Background: a service robot is hoisted into a van by swivel eyes screwed into its two ends. This part carries one eye.

Measured from the outer face of the frame's end rail:

- The rail is a steel box, 20 mm deep with 2 mm walls; it may be drilled to suit.
- A plastic light panel covers the rail. Its outer face is 21 mm out, and it has a 22 mm hole on the part's axis.
- The eye has an M10 thread and must seat without touching the panel.
- The hoist lifts up to 210 kg. Assume two eyes take it all: 1,050 N each, across the axis, acting 20 mm beyond the seat.
- It must stay with the frame for life.

Quantity: 80 a year.

A nut on the rail's outer wall would put all the bending into 2 mm of steel, so the boss is a solid bar through both walls, welded to each. Weldable S235 bright bar, 20 mm across, passes the panel's hole with 1 mm all round.

Its length is 44 mm: 22 outside the rail, which puts the seat 1 mm clear of the panel, 20 through the rail, and 2 behind for the inner weld. The M10 thread is 20 mm deep, twice its diameter.

The worst bending is at the outer wall: 1,050 N × 42 mm = 44 Nm. The drilled section there has about 760 mm³, which gives 58 MPa against a yield of 235. It is sawn, drilled, tapped and tumbled, and powder coated with the frame.

The part in build123d (millimetres):

```python
"""Lifting boss."""

from collections import namedtuple
from functools import cache
from math import radians, tan
from build123d import *

PITCH = {2.5: 0.45, 3: 0.5, 4: 0.7, 5: 0.8, 6: 1, 8: 1.25, 10: 1.5, 12: 1.5, 16: 1.5}  # M12 and M16 are fine threads
TAP_DRILL = {2.5: 2.05, 3: 2.5, 4: 3.3, 5: 4.2, 6: 5, 8: 6.8, 10: 8.5, 12: 10.5, 16: 14.5}
LIFT_D = 20
LIFT_LENGTH = 44
LIFT_THREAD = 10
LIFT_DEPTH = 20
Bore = namedtuple("Bore", "place d depth tap sink blind ream pitch", defaults=[0])  # drilled along the place's -Z


def tapped(places, m, depth, blind=True, fine=0):
    return [Bore(p, m - fine if fine else TAP_DRILL[m], depth, m, 0, blind, False, fine or PITCH[m]) for p in places]


def drill_depth(bore):
    return bore.depth + (2.5 * bore.pitch if bore.tap and bore.blind else 0.6 * bore.ream * bore.blind)


def chamfered(profile):
    """A closed (diameter, z) outline; a third number breaks that corner by so much."""
    points = []
    for before, corner, after in zip(profile[-1:] + profile, profile, profile[1:] + profile[:1]):
        here = Vector(corner[0] / 2, corner[1])
        ends = [here + (Vector(p[0] / 2, p[1]) - here).normalized() * corner[2] for p in (before, after)] if corner[2:] else [here]
        points += [(p.X, p.Y) for p in ends]
    return points


def turned(profile, mode=Mode.ADD, at=Plane.XY):
    """Revolves a (diameter, z) outline about the plane's Z."""
    with BuildSketch(Plane(at.origin, at.x_dir, -at.y_dir)) as outline:
        Polygon(*chamfered(profile), align=None)
    revolve(outline.sketch, Axis(at.origin, at.z_dir), mode=mode)


def ring(bore, d, z0, z1, mode=Mode.ADD, at=Plane.XY):
    turned([(bore, z0), (d, z0), (d, z1), (bore, z1)], mode, at)


@cache
def cutter(d, depth, tap, sink, blind, deep):
    with BuildPart() as tool:
        mouth = [(sink + 2, 1), (d, (d - sink) / 2)] if sink else [(tap or d, 0.4)]
        if blind:
            end = [(tap, -depth), (d, -depth)] * bool(tap) + [(d, -deep), (0, -deep - d / 2 / tan(radians(59)))]
        else:
            end = [(tap or d, -depth), (0, -depth)]
        turned([(0, mouth[0][1]), *mouth, *end], at=Plane.XY.rotated((0, 0, 50)))
    return tool.part


def drill(bores):
    add([b.place * cutter(b.d, b.depth, b.tap, b.sink, b.blind, drill_depth(b)) for b in bores], mode=Mode.SUBTRACT)


def lifting_boss_holes():
    return tapped([Pos()], LIFT_THREAD, LIFT_DEPTH)


@cache
def make_lifting_boss():
    """Goes through both walls of the rail and is welded to each; its face stands just out of the light panel.
    Z = 0 is that face, 22 out from the rail's outer face, and Z points outward."""
    with BuildPart() as boss:
        ring(0, LIFT_D, -LIFT_LENGTH, 0)
        drill(lifting_boss_holes())
    return boss.part


result = make_lifting_boss()
```
